Two hollow ABS blocks must swing about a shared 60 mm edge, from walls face to face (0°) to 270° open, for the life of a toy. This part joins them and shows artwork on both facing walls.

Take the middle of the edge as datum. Each wall is a triangle, 60 mm at the edge and 42.4 mm high. Its flat begins about 1.1 mm from the edge, after a rounded nose, and ends 39.8 mm up, at a blunted tip. At 0° the bare walls stand 0.4 mm apart, and strong magnets behind them want the gap small.

Assume a 90 N pull between the blocks. A separate tape round the outside of the edge helps, but allow for this part carrying the pull alone. Other hinges start at both ends of the edge, so keep clear of them. 3.6 million a year.

Pins won't fit on a bare edge, so one film is both hinge and picture. It is printed, woven PET cloth with a heat-activated polyurethane adhesive, 0.1 mm thick in all. A weave creases again and again without cracking. It is cut flat on a steel-rule die and folded as it is stuck on.

Folded, its two leaves take 0.2 mm of the 0.4 mm gap and leave 0.2 mm free, so the fold has a 0.1 mm inside radius.

Each leaf covers nearly the whole wall, 1.2 mm inside the sloping sides and up to about 38 mm, below the blunted tip. That bonds about 1,085 mm², so with the walls opened flat 90 N gives 90 / 1,085 = 0.083 MPa in shear.

With the walls face to face, the same pull peels the film from its fold: 90 / 53 = 1.7 N/mm. A thin acrylic adhesive holds roughly 0.5 to 1 N/mm, or some 25 to 55 N in all, and would not carry the 90 N alone. Hence the polyurethane, the kind that holds cloth uppers to shoe soles. Each leaf is warmed to about 70 °C and pressed on. Only the film is warmed, not the blocks, for heat weakens their magnets. Such bonds hold some 3 N/mm in peel, or 3 × 53 = 159 N in all. That figure is from shoes, so peel the printed cloth from moulded ABS first: it must hold more than 1.7 N/mm.

The outer tape comes on top of that, 53 mm long and reaching 15 mm onto each block. It wraps the edge, so this pull loads it in shear: about 570 mm² a leaf, or 90 / 570 = 0.16 MPa if it took the whole pull.

The fold is 53 mm long, which leaves 3.5 mm at each end for the next hinges. The ends cross it square: a point there would start a tear. The other corners have 3 mm radii against lifting.

CAD program (FreeCAD, mm):

```python
"""Wall film. A printed rhombus of coated polyester cloth, which creases without cracking: it covers two facing walls and is their hinge.

The origin is the centre of the fold, 0.54 mm (FOLD_Y) from the middle of the shared edge toward the walls' tips; z runs across the gap.
"""

from math import hypot, sqrt
import FreeCAD as App
import Part
from FreeCAD import Vector

EDGE = 60
HALF = EDGE / 2
SLANT = EDGE / sqrt(2)  # height of a wall, from the shared edge
FILM = 0.1  # cloth and its heat-activated polyurethane adhesive; acrylic would peel from the fold
TAPE = 0.08
SKIN = TAPE + FILM
WALL_MARGIN = 1.2  # round the films on the inner walls
FILM_TIP_R = 3
HINGE_L = 53  # of a fold
SET_BACK = 0.2  # of an inner wall from the plane between two blocks
INNER_FOLD = SET_BACK - FILM  # inside radius, between two inner walls
OUTER_FOLD = SET_BACK  # inside radius of the outer tape, round the shared edge, stuck taut on this film's fold
FOLD_Y = (SKIN + OUTER_FOLD) * sqrt(2)  # from the shared edge to the centre of both folds, the film's and the tape's


def leaf(height, fold_at, from_sides):
    """Corners of one leaf of a hinge, from its fold; the ends cross the fold square, with no corner for a tear to start at."""
    tip = height - from_sides * hypot(HALF, height) / HALF - fold_at
    x = HINGE_L / 2
    shoulder = tip - x * height / HALF
    return [(x, 0), (x, shoulder), (0, tip), (-x, shoulder), (-x, 0)]


WALL_LEAF = leaf(SLANT, FOLD_Y, WALL_MARGIN)  # a whole inner wall


def folded(corners, thickness, radius):
    """Two leaves as stuck on: folded about the x axis, with their tips toward +y."""
    outside = radius + thickness
    points = [Vector(x, y, radius) for x, y in corners]
    outline = Part.makePolygon(points + points[:1])
    sticker = Part.Face(outline).extrude(Vector(0, 0, thickness))
    tip_edges = [
        e
        for e in sticker.Edges
        if e.BoundBox.ZLength > thickness / 2 and e.CenterOfMass.y > thickness
    ]
    sticker = sticker.makeFillet(FILM_TIP_R, tip_edges)

    x = -HINGE_L / 2
    profile = Part.Wire(
        [
            Part.Arc(Vector(x, 0, -outside), Vector(x, -outside, 0), Vector(x, 0, outside)).toShape(),
            Part.LineSegment(Vector(x, 0, outside), Vector(x, 0, radius)).toShape(),
            Part.Arc(Vector(x, 0, radius), Vector(x, -radius, 0), Vector(x, 0, -radius)).toShape(),
            Part.LineSegment(Vector(x, 0, -radius), Vector(x, 0, -outside)).toShape(),
        ]
    )
    bend = Part.Face(profile).extrude(Vector(HINGE_L, 0, 0))
    other = sticker.mirror(Vector(0, 0, 0), Vector(0, 0, 1))
    return bend.multiFuse([sticker, other]).removeSplitter()


result = folded(WALL_LEAF, FILM, INNER_FOLD)
Part.show(result)
```
